When a vertical injection moulding machine has charged, the channel of its 25.9 mm screw reaches up to 105 mm out of the barrel's top, and a fixed sleeve must carry the bore on around it so that pellets stay in. With the barrel's top face as zero, there is a recess 40 mm across and 4 mm deep round the 26 mm bore, and over it a clamped plate 6 mm thick with a 32.5 mm hole; on that plate a feed chute begins 17.5 mm in front of the axis, and a turning nut comes down to 113 mm. The screw is lowered in from above, turns at up to 260 rpm and slides 125 mm, the sleeve carries only stray pellets, and 300 are needed a year.

The length follows from the two things above the barrel. The sleeve stands 106 mm high, so it covers the channel up to 105 mm and stays 7 mm under the nut.

A collar of 39.94 mm, 4 mm thick, fills the recess, and the plate holds it down, so the sleeve needs no screws of its own. Above the collar it is 32 mm across, which passes the plate's hole and leaves 1.5 mm to the chute.

The bore is 26.4 mm. That gives the screw about 0.26 mm a side here against 0.06 mm in the barrel, so the barrel does the guiding and the sleeve isn't rubbed. The wall is 2.8 mm, ample for a part without load. A small chamfer at the top leads the screw in.

It is turned and bored from C45 bar in one piece.

CAD program (build123d, mm):

```python
"""Screw sleeve."""

from build123d import *

PLAY = 0.06


def turn(*profile, frame=Location(), mode=Mode.ADD):
    """Revolves corners (diameter, z)."""
    with BuildSketch(mode=Mode.PRIVATE) as section:
        Polygon(*[(d / 2, z) for d, z in profile], align=None)
    revolve(frame * (Plane.XZ * section.sketch), Axis(frame), mode=mode)


def turned(*profile):
    with BuildPart() as piece:
        turn(*profile)
    return piece.part


SLEEVE_D, SLEEVE_BORE, SLEEVE_L, SLEEVE_COLLAR = 32, 26.4, 106, (40, 4)  # it carries the bore on over the flights of the charged screw

collar, low = SLEEVE_COLLAR[0] - PLAY, -SLEEVE_COLLAR[1]

result = turned((SLEEVE_BORE, low), (collar, low), (collar, 0), (SLEEVE_D, 0), (SLEEVE_D, SLEEVE_L - 1), (SLEEVE_D - 2, SLEEVE_L), (SLEEVE_BORE + 1, SLEEVE_L), (SLEEVE_BORE, SLEEVE_L - 1))
```
